The far end of a ball screw needs a support that lets the screw grow, and the same piece must stop a runaway carriage. Datum: the screw's axis at the middle of the support; x points toward the carriage.
- The base's milled bed lies 34 mm below, with M6 threads at y ±24, at x 0 and x −24. Two 6 mm dowels stand 6 mm proud at x 0, y ±10.
- Bearing: 32 mm outside, 9 mm wide, on a 15 mm journal with a circlip behind it. It is fitted from −x and sits from x −8 to x 1, against the shoulder of the 20 mm screw, which runs on toward the carriage.
- A polyurethane buffer ring, 34 mm outside, 22 mm bore and 16 mm long, faces the carriage and must stay in without glue.
- Crash load: 11 kN toward −x on the ring.
- The support must follow the screw sideways at assembly.
- The carriage's deck passes 38 mm above the axis.
- 300 a year.

Tipping settles the shape. 11 kN at 34 mm is 374 Nm. A 22 mm long block turning over its own edge would put 374 / (2 x 0.011) = 17 kN on each main M6 screw. A toe 24 mm long and 14 mm high, with two more screws, moves that edge out to 35 mm and brings the load down to about 5 kN.

I mill it from C45 bar. The bearing's bore is 14 mm deep for a 9 mm bearing, so the screw can grow. Between that bore and the buffer's seat a 4 mm web remains; in shear it sees 11,000 / (pi x 32 x 4) = 27 MPa.

The buffer's seat is 4 mm deep. Its 33.2 mm lip bites into the ring, which swells into a 34.4 mm groove behind.

One slot across the foot takes both dowels. They carry thrust along x, while the housing can shift in y by the 0.3 mm that its screws have each way in their holes.

CAD program (build123d, mm):

```python
"""Floating housing."""

from math import radians, tan
from typing import NamedTuple
from build123d import *

BED_Z = 14
SCREW_Z = 48
BUFFER_D = 34
BUFFER_SEAT = 4
BUFFER_LIP, BUFFER_GROOVE_D, BUFFER_GROOVE_W = 0.4, 34.4, 2  # the seat's lip bites into the ring, which swells into a groove behind it
BEARING_D = 32
SHAFT_WAY_D = 23
FOOT_DROP, HOUSING_SEAT = SCREW_Z - BED_Z, 20  # from the screw's axis down to the bed, and up to the screw heads
FLOAT_L, FLOAT_W, FLOAT_TOP, FLOAT_BORE_L, FLOAT_SCREW_Y, FLOAT_DOWEL_Y = 22, 66, 27, 14, 24, 10
TOE_L, TOE_H, TOE_SCREW_X = 24, 14, -24  # the floating housing's toe keeps its heel down under the buffer's 11 kN
CLEARANCE = {2.5: 2.9, 3: 3.4, 4: 4.5, 5: 5.5, 6: 6.6, 10: 11}
COUNTERBORE = {5: 10, 6: 11, 10: 18}
DRILL_POINT = 140
X = Vector(1, 0, 0)
Z = Vector(0, 0, 1)


class Drilling(NamedTuple):
    """One kind of hole. Depths count from the face; core is the drill ahead of a tap or reamer, and mouth the diameter of the lead-in or countersink."""
    kind: str
    d: float
    depth: float
    core: float
    core_depth: float
    mouth: float
    through: bool
    head: float = 0
    head_depth: float = 0
    pitch: float = 0


class Pattern(NamedTuple):
    """Holes of one kind at points on a face that looks along way."""
    hole: Drilling
    way: Vector
    points: list


def reamed(d, depth, through=False):
    return Drilling("ream", d, depth, round(d - 0.2, 1), depth + (0 if through else 0.6), round(d + 0.8, 1), through)


def drilled(d, depth, through=True):
    return Drilling("drill", d, depth, d, depth, d + 0.6, through)


def counterbored(m, depth, head_depth):
    return Drilling("drill", CLEARANCE[m], depth, CLEARANCE[m], depth, COUNTERBORE[m] + 0.6, True, COUNTERBORE[m], head_depth)


class Turned(BasePartObject):
    """A body of revolution about z through (diameter, z) corners."""
    _applies_to = [BuildPart._tag]

    def __init__(self, *corners, mode=Mode.ADD):
        outline = Wire.make_polygon([(d / 2, 0, z) for d, z in dict.fromkeys(corners)])
        super().__init__(Solid.revolve(Face(outline), 360, Axis.Z), mode=mode)


def facing(way, points):
    return Locations(*[Plane(origin=p, z_dir=way) for p in points])


def drill(*patterns):
    """Cuts hole patterns in the piece that is being built."""
    for h, way, points in patterns:
        top = h.head or h.d
        corners = [(0, 0), (h.mouth, 0), (top, (top - h.mouth) / 2)]
        if h.head:
            corners += [(h.head, -h.head_depth), (h.d, -h.head_depth)]
        corners += [(h.d, -h.depth)]
        if h.through:
            corners += [(0, -h.depth)]
        else:
            corners += [(h.core, -h.depth), (h.core, -h.core_depth), (0, -h.core_depth - h.core / 2 / tan(radians(DRILL_POINT / 2)))]
        with facing(way, points):
            Turned(*corners, mode=Mode.SUBTRACT)


def outline(corners):
    """A face through (u, v) or (u, v, radius) corners."""
    with BuildSketch(mode=Mode.PRIVATE) as sketch:
        area = sum(a[0] * b[1] - a[1] * b[0] for a, b in zip(corners, corners[1:] + corners[:1]))
        Polygon(*[c[:2] for c in corners][::1 if area > 0 else -1], align=None)
        for u, v, *radius in corners:
            if radius and radius[0]:
                fillet(sketch.vertices().sort_by_distance((u, v, 0))[0], radius[0])
    return sketch.sketch


def rectangle(u0, u1, v0, v1, r=0):
    return [(u0, v0, r), (u1, v0, r), (u1, v1, r), (u0, v1, r)]


LOW = (Align.CENTER, Align.CENTER, Align.MIN)
DOWEL_D = 6
DOWEL_L = 12
DOWEL_ROOM = reamed(DOWEL_D, DOWEL_L / 2 + 1)
DOWEL_PLAY = 0.04
DOWEL_SLOT = DOWEL_D + DOWEL_PLAY  # locates one way and lets the piece be set the other way
BORE_LEAD = 0.5


def seat(d, depth):
    return Drilling("bore", d, depth, d, depth, d + 2 * BORE_LEAD, True)


def buffer_groove(way, points):
    with facing(way, [Vector(p) - way * BUFFER_SEAT for p in points]):
        Cylinder(BUFFER_GROOVE_D / 2, BUFFER_GROOVE_W, align=LOW, mode=Mode.SUBTRACT)


FLOAT_OUTLINE = rectangle(-FLOAT_W / 2, FLOAT_W / 2, -FOOT_DROP, FLOAT_TOP, 1)
FLOAT_HOLES = {
    "shaft way": Pattern(drilled(SHAFT_WAY_D, FLOAT_L), -X, [(-FLOAT_L / 2, 0, 0)]),
    "bearing seat": Pattern(seat(BEARING_D, FLOAT_BORE_L), -X, [(-FLOAT_L / 2, 0, 0)]),
    "buffer seat": Pattern(seat(BUFFER_D - 2 * BUFFER_LIP, BUFFER_SEAT), X, [(FLOAT_L / 2, 0, 0)]),
    "foot screws": Pattern(counterbored(6, FOOT_DROP + FLOAT_TOP, FLOAT_TOP - HOUSING_SEAT), Z, [(0, s * FLOAT_SCREW_Y, FLOAT_TOP) for s in (-1, 1)]),
    "toe screws": Pattern(drilled(CLEARANCE[6], TOE_H), -Z, [(TOE_SCREW_X, s * FLOAT_SCREW_Y, -FOOT_DROP) for s in (-1, 1)]),
}
FLOAT_SLOT_Y = FLOAT_DOWEL_Y + 1

with BuildPart() as housing:
    with BuildSketch(Plane.YZ):
        add(outline(FLOAT_OUTLINE))
    extrude(amount=FLOAT_L / 2, both=True)
    with BuildSketch(Plane.YZ.offset(-FLOAT_L / 2)):
        add(outline(FLOAT_OUTLINE))
        with Locations((0, TOE_H - FOOT_DROP)):
            Rectangle(FLOAT_W, FOOT_DROP + FLOAT_TOP, align=(Align.CENTER, Align.MIN), mode=Mode.SUBTRACT)
    extrude(amount=-TOE_L)
    with BuildSketch(Plane.XY.offset(-FOOT_DROP)):  # the dowels take the buffer's thrust, and the housing is set sideways to the screw
        SlotCenterToCenter(2 * FLOAT_SLOT_Y, DOWEL_SLOT, rotation=90)
    extrude(amount=DOWEL_ROOM.depth, mode=Mode.SUBTRACT)
    drill(*FLOAT_HOLES.values())
    buffer_groove(*FLOAT_HOLES["buffer seat"][1:])

result = housing.part
```
